- Base of a measuring glove, on the back of a right hand; every digit's linkage stands on it.
- Datum: x to the wrist, y to the little finger, in mm.
- Carries ten M3 self-clinching standoffs, body 4.2, with nothing below the underside.
- Finger supports, in pairs: (22.1, 6.1) and (9.9, 3.5); (21.6, 21.6) and (9.1, 20.6); (27.8, 38.1) and (15.3, 38.3); (33.6, 52.2) and (21.3, 54.1).
- Thumb bracket: (16.3, -8.1) and (9.4, -9.3). It brings up to 2.1 N m.
- A palm strap, 12 wide and 0.5 thick, is held at (-1.8, -9.4) and (25.8, 62.4), its width turned -21° from x.
- A webbing loop, 15 wide, pulls at (50, 11), heading -15°.
- Foam lies between it and the skin. Sweat; light weight matters.
- 10 a year.

The plate has to hold ten standoffs in place and pass the thumb's 2.1 N m into the hand. I take that moment as spread over a band about 20 mm wide. In 2 mm sheet it makes 2,100/(20 × 2²/6) = 158 MPa, under the roughly 195 MPa yield of 5052-H32. A 1.5 mm sheet would see 280 MPa and bend.

5052 is soft enough for clinched standoffs, which sit flush underneath. The flat outline, about 73 by 84 mm with rounded corners, is laser cut, so ten a year need no tool. The 4.2 mm holes are drilled in a jig because they set where each linkage stands.

Two slots of 13 by 1.6 mm take the palm strap, each with a narrow bar outside it for the tape to fold round. A third, 2 by 16 mm, takes the webbing. Tumbling rounds the edges that the tapes bear on, and black anodising resists sweat.

The model, in CadQuery:

```python
"""Hand plate."""

import math
import cadquery as cq

EDGE_R = 0.6
HEAVY_NOSE = 4
LINK_REACH = 15
STANDOFF_D = 4.2
BASE_PIVOT = 22
BASE_SLOT = 12.5
KNUCKLE_RESERVE = 3.3
REAR_SHUT = 13
THUMB_ROOT = (45, -3.5, -14)
THUMB_HEADING, THUMB_TILT = 10, 25  # the roll's axis leans toward the fingertips, so that the thumb turns its pad to them as it comes across
ROLL_REACH = 25
HEAVY_NECK = 3.1
FOOT_SCREWS = (18.5, 25.5)
SHEET = 2
PLATE_FRONT = [(7, 65, 6), (-13, 24, 20), (-17, -4, 4)]  # x, y, corner radius
PLATE_BACK = [(26, -15, 20), (42, -14, 10), (54, -7, 4), (56, 8, 6), (55, 21, 3), (44, 29, 6), (47, 60, 5)]
PLATE_ENDS = {"thumb": (-10, 9), "little": (9, -9)}  # along the palm strap's two bars
PALM_AT, PALM_SKEW = (12, 26.5), -21  # midway between the palm strap's slots; it passes between the index knuckle and the thumb's web
PALM_SLOT = (13, 1.6)
PALM_BAR = 2.5
PALM_SPAN = 77
TETHER_AT = (50, 11)
TETHER_HEADING = -15
TETHER_SLOT = (2, 16)
# at: the knuckle joint; fan: that base in mid-swivel
FINGERS = {  # the knuckles stand further apart than a strap is wide, so that the fingers close side by side, and in an arch
    "index": ((-30, -5), 12),
    "middle": ((-31.5, 17), 5),
    "ring": ((-25.5, 39), -1),
    "little": ((-19, 60.5), -9),
}


def rounded(corners):
    """A sketch through (x, y, radius) corners."""
    points = [c[:2] for c in corners]
    outline = cq.Sketch().polygon([*points, points[0]])
    for x, y, radius in corners:
        if radius:
            outline = outline.vertices(cq.selectors.NearestToPointSelector((x, y, 0))).fillet(radius).reset()
    return outline


BRACKET_HEIGHT = THUMB_ROOT[2] + ROLL_REACH * math.cos(math.radians(THUMB_TILT))
FOOT = (  # on the bracket: the plate's top, with X toward the wrist
    cq.Location((0, 0, 0), (0, 0, THUMB_TILT))
    * cq.Location((0, 0, 0), (90, 0, 0))
    * cq.Location((0, (HEAVY_NOSE - HEAVY_NECK) / 2, -BRACKET_HEIGHT))
)
BRACKET = (
    cq.Location(THUMB_ROOT, (0, 0, THUMB_HEADING))
    * cq.Location((0, 0, 0), (0, -THUMB_TILT, 0))
    * cq.Location((0, 0, ROLL_REACH), (-90, 0, 0))
)
PALM = cq.Location((*PALM_AT, 0), (0, 0, PALM_SKEW))
PALM_EDGE = (PALM_SPAN + PALM_SLOT[1]) / 2 + PALM_BAR
TETHER = cq.Location((*TETHER_AT, 0), (0, 0, TETHER_HEADING))
SWIVEL_AT = (LINK_REACH + REAR_SHUT + KNUCKLE_RESERVE + BASE_PIVOT, 0, 0)  # from a knuckle joint, along its fan


def base_seat(at, fan):
    return cq.Location((*at, 0), (0, 0, fan)) * cq.Location(SWIVEL_AT)


def standoff_places():
    """Two under each guide base, and two under the thumb's bracket."""
    places = [
        *[base_seat(at, fan) * cq.Location((x, 0, 0)) for at, fan in FINGERS.values() for x in (0, -BASE_SLOT)],
        *[BRACKET * FOOT * cq.Location((-x, 0, 0)) for x in FOOT_SCREWS],
    ]
    return [place.toTuple()[0][:2] for place in places]


def plate_rim():
    thumb, little = (
        [(*(PALM * cq.Location((x, side * PALM_EDGE, 0))).toTuple()[0][:2], PALM_BAR) for x in PLATE_ENDS[end]]
        for end, side in (("thumb", -1), ("little", 1))
    )
    return rounded([*thumb, *PLATE_BACK, *little, *PLATE_FRONT])


palm_slots = (
    cq.Workplane(cq.Plane(PALM))
    .rarray(1, PALM_SPAN, 1, 2)
    .rect(*PALM_SLOT)
    .extrude(-SHEET)
    .edges("|Z")
    .fillet(EDGE_R)
)
tether_slot = (
    cq.Workplane(cq.Plane(TETHER))
    .rect(*TETHER_SLOT)
    .extrude(-SHEET)
    .edges("|Z")
    .fillet(EDGE_R)
)

plate = (
    cq.Workplane("XY")
    .placeSketch(plate_rim())
    .extrude(-SHEET)
    .cut(palm_slots)
    .cut(tether_slot)
    .pushPoints(standoff_places())
    .hole(STANDOFF_D)
)

result = plate
```
